This is the main deck of a small racing-type quadcopter; everything else is fixed to it. Sizes are in mm from the middle of the craft, x to the left, nose toward -y.
- Arms clamp against its underside with M2 screws at (±21.3, ±13) and (±16, ±47.5).
- Control board on top: M2 on a 25.5 square about (0, -25.75). Video transmitter: M1.6 on the same square about (0, 25.75).
- Pilots may fit other boards with M2 on a 20 square about y = -25.75, 0 and 25.75.
- Two upright camera plates, 2 thick, centred at x = ±12.5, each stand in it with a tab 5.6 long at y = -55.2.
- A USB socket, 8.94 along x by 3.16, hangs through it at (0, -40.45).
- A hard landing puts 80 N upward on one arm, 49 outside the line of its two screws: 3.9 N m, shared with the plates under the arms.
- Mass matters. 2,000 a year.

The deck has to tie eight arm screws together and carry two bays at little mass. I rout it from 1.5 mm 7075-T6 sheet: strong for its weight, and a routed outline needs no tooling at 2,000 a year.

The edge runs round each arm screw at 3.2 mm radius and sweeps inward between them along both flanks, so metal stays where the arms pull. Diamond, triangular and four-sided windows lighten the field between the hole patterns. The front triangle is also the way through for the USB socket: it is 18.4 mm across at its widest, and its base lies 1.2 mm ahead of the socket.

All screw holes are 2.2 mm, which also passes the M1.6 screws. The slots for the camera plates are 2.2 x 5.8 mm, 0.1 mm clear all round. A cutter can't leave square corners, so each corner gets a 1.1 mm drilled relief and the square tab seats fully.

CAD program (CadQuery, mm):

```python
"""Floor plate."""

import math
import cadquery as cq

M2_CLEAR = 2.2
FLOOR_T = 1.5
MOTOR_Y = 47.5
MID_X, MID_Y = 21.3, 13  # the four arm screws at the waist
END_X, END_Y = 16, MOTOR_Y  # the four arm screws toward the nose and the tail
LOBE_R = 3.2  # plate left round each of these screws
WINDOW_R = 0.8
BAY_Y = 25.75  # middle of the front and the rear bay
STACK, SMALL_STACK = 25.5, 20  # standard square patterns for boards and video units
NOSE_Y, NOSE_X, NOSE_NOTCH_R, NOSE_NOTCH_Y = -62, 13.5, 8.3, -62.8
DIAMOND_Y, DIAMOND = 12.2, 8.1
SIDE_WINDOW = [(4.4, BAY_Y), (12.7, 16.8), (16, 19.5), (12.4, 34.3)]
END_WINDOW_TIP, END_WINDOW_X, END_WINDOW_YS = 32, 10.2, (-43.2, 41.8)  # the USB socket looks down through the front one
SPARE_HOLE_Y = 41.5  # a pair behind the rear bay
FLOOR_FLANK_R = 65
WAIST_R = 13.5
FLANK_R = 38
CAGE_W, CAGE_T = 23, 2
CAGE_X = (CAGE_W + CAGE_T) / 2
FOOT_Y = -55.2
TAB_L = 5.6
TAB_PLAY = 0.1
DOGBONE_D = 1.1
CORNERS = [(1, -1), (-1, -1), (-1, 1), (1, 1)]  # front left, front right, rear right, rear left
MID_HOLES = [(sx * MID_X, sy * MID_Y) for sx, sy in CORNERS]
END_HOLES = [(sx * END_X, sy * END_Y) for sx, sy in CORNERS]
STACK_HOLES = [(sx * STACK / 2, sy * STACK / 2) for sx, sy in CORNERS]


def polar(radius, angle):
    return cq.Vector(radius * math.cos(math.radians(angle)), radius * math.sin(math.radians(angle)))


def belt(circles):
    """The band that runs anticlockwise round circles (x, y, r); r < 0 is a hollow, r = 0 a sharp corner."""
    runs = []
    for (x0, y0, r0), (x1, y1, r1) in zip(circles, circles[1:] + circles[:1]):
        out = math.degrees(math.atan2(y1 - y0, x1 - x0) - math.acos(max(-1, min(1, round((r0 - r1) / math.hypot(x1 - x0, y1 - y0), 9)))))
        runs.append((cq.Vector(x0, y0) + polar(r0, out), cq.Vector(x1, y1) + polar(r1, out), polar(1, out + 90)))
    edges = []
    for (start, end, way), (onward, _, _) in zip(runs, runs[1:] + runs[:1]):
        if (end - start).Length > 1e-4:
            edges.append(cq.Edge.makeLine(start, end))
        if (onward - end).Length > 1e-4:
            edges.append(cq.Edge.makeTangentArc(end, way, onward))
    return cq.Wire.assembleEdges(edges)


def hollow(a, b, radius):
    """The hollow of that radius which touches the lobes a and b of a band."""
    span, ra, rb = cq.Vector(b[0] - a[0], b[1] - a[1]), a[2] + radius, b[2] + radius
    turn = math.atan2(span.y, span.x) - math.acos((ra**2 + span.Length**2 - rb**2) / (2 * ra * span.Length))
    return a[0] + ra * math.cos(turn), a[1] + ra * math.sin(turn), -radius


def both_sides(half):
    """A band's circles on the +x side from nose to tail, completed by their mirror images."""
    return half + [(-x, y, r) for x, y, r in reversed(half) if abs(x) > 1e-6]


def rounded(corners, radius=WINDOW_R):
    """A polygonal window, as thick as the plate, with rounded corners."""
    return cq.Workplane("XY").polyline(corners).close().extrude(FLOOR_T).edges("|Z").fillet(radius)


def flipped(corners, sx, sy):
    return [(sx * x, sy * y) for x, y in corners]


def tab_slots(y):
    """The two slots for the camera plates' tabs, with a drilled relief in each corner."""
    width, length = CAGE_T + 2 * TAB_PLAY, TAB_L + 2 * TAB_PLAY
    centers = [(CAGE_X, y), (-CAGE_X, y)]
    reliefs = [(cx + sx * width / 2, cy + sy * length / 2) for cx, cy in centers for sx, sy in CORNERS]
    return (
        cq.Workplane("XY")
        .pushPoints(centers)
        .rect(width, length)
        .extrude(FLOOR_T)
        .pushPoints(reliefs)
        .circle(DOGBONE_D / 2)
        .extrude(FLOOR_T)
    )


FRONT_LOBE, FORE_LOBE, AFT_LOBE, REAR_LOBE = (END_X, -END_Y, LOBE_R), (MID_X, -MID_Y, LOBE_R), (MID_X, MID_Y, LOBE_R), (END_X, END_Y, LOBE_R)
AFT_FLANK = [FORE_LOBE, hollow(FORE_LOBE, AFT_LOBE, WAIST_R), AFT_LOBE, hollow(AFT_LOBE, REAR_LOBE, FLANK_R), REAR_LOBE]
FLOOR_HOLES = [*MID_HOLES, *END_HOLES, *((x, bay + y) for bay in (-BAY_Y, BAY_Y) for x, y in STACK_HOLES),
               *((sx * SMALL_STACK / 2, bay + sy * SMALL_STACK / 2) for bay in (-BAY_Y, 0, BAY_Y) for sx, sy in CORNERS), (STACK / 2, SPARE_HOLE_Y), (-STACK / 2, SPARE_HOLE_Y)]

outline = belt(both_sides([(0, NOSE_NOTCH_Y, -NOSE_NOTCH_R), (NOSE_NOTCH_R + 2.5, NOSE_Y + 2, 2), (NOSE_X, NOSE_Y + LOBE_R, LOBE_R),
                           FRONT_LOBE, hollow(FRONT_LOBE, FORE_LOBE, FLOOR_FLANK_R), *AFT_FLANK]))
plate = cq.Workplane("XY").add(outline).toPending().extrude(FLOOR_T)
for sy, end in zip((-1, 1), END_WINDOW_YS):
    plate = plate.cut(rounded([(DIAMOND, sy * DIAMOND_Y), (0, sy * DIAMOND_Y + DIAMOND), (-DIAMOND, sy * DIAMOND_Y), (0, sy * DIAMOND_Y - DIAMOND)]))
    plate = plate.cut(rounded([(0, sy * END_WINDOW_TIP), (END_WINDOW_X, end), (-END_WINDOW_X, end)]))
for corner in CORNERS:
    plate = plate.cut(rounded(flipped(SIDE_WINDOW, *corner)))
plate = plate.cut(tab_slots(FOOT_Y))
plate = plate.faces(">Z").workplane(origin=(0, 0, FLOOR_T)).pushPoints(FLOOR_HOLES).hole(M2_CLEAR)

result = plate
```
